Landing leg for a spraying drone of 35.5 kg; four on each, 4,000 a year. It leans outward 19° from vertical. Measure along the leg from the skid's axis.

- Bottom: a two-part clamp with a 22 mm bore grips it from 10.5 mm, where a ledge in the clamp takes the leg's end, up to 62 mm. The skid is an 18 mm tube across its end.
- 260 to 286 mm: a 22 mm clamp ties it to the tank, which braces it sideways.
- Top: a socket with a 22.2 mm bore, 30 mm deep, whose seat is at 442.5 mm. An M4 bolt crosses it at 426.5 mm.

Worst case is a 3 g landing on one skid, which puts 522 N straight up into this leg's foot. It lives in mud and spray, and the depot must be able to replace it cheaply.

Every neighbour wants a straight 22 mm bar, so this is a length of standard tube. The wall is the real choice. The tank clamp holds the leg, and the worst bending is at its lower edge: 522 N x sin 19° x 260 mm = 44 N m. A 22 x 1 mm tube has a section modulus of 331 mm³, which gives 133 MPa, or 141 with the leg's compression: about half the yield of 6061-T6.

The length is 432 mm. Seated in its socket, the leg ends 10.5 mm from the skid's axis, so it clears the 9 mm radius of the skid by 1.5 mm and the clamp carries the joint.

It is sawn square, then one 4.5 mm hole is drilled across it in a jig, 16 mm from the top, for the M4 bolt. That hole is far from the worst bending. Paint keeps the spray off.

The part in build123d (millimetres):

```python
"""Leg. From its top end downward."""

import math
from build123d import *

CLEAR = {3: 3.4, 4: 4.5, 5: 5.5, 6: 6.6}
LEG_D = 22
LEG_WALL = 1
LEG_SEAT = 16
LEG_BOLT = 32
LEG_L = 432


def rise(angle):
    return math.tan(math.radians(angle))


def level(z, toward=1, x=0, y=0):
    """A sketch plane at height z that faces up or down."""
    return Plane((x, y, z), x_dir=(1, 0, 0), z_dir=(0, 0, math.copysign(1, toward)))


def rod(start, end, d, draft=0):
    """A round bar, d across at its start, that narrows by the draft."""
    way = Vector(end) - Vector(start)
    plane = Plane(start, z_dir=way)
    return Solid.make_cone(d / 2, d / 2 - way.length * rise(draft), way.length, plane) if draft else Solid.make_cylinder(d / 2, way.length, plane)


def ring(bore, outside, height, z=0):
    with BuildPart() as part:
        with BuildSketch(level(z)):
            Circle(outside / 2)
            Circle(bore / 2, mode=Mode.SUBTRACT)
        extrude(amount=height)
    return part.part


with BuildPart() as leg:
    add(ring(LEG_D - 2 * LEG_WALL, LEG_D, LEG_L, -LEG_L))
    add(rod((0, -LEG_D, LEG_SEAT - LEG_BOLT), (0, LEG_D, LEG_SEAT - LEG_BOLT), CLEAR[4]), mode=Mode.SUBTRACT)

result = leg.part
```
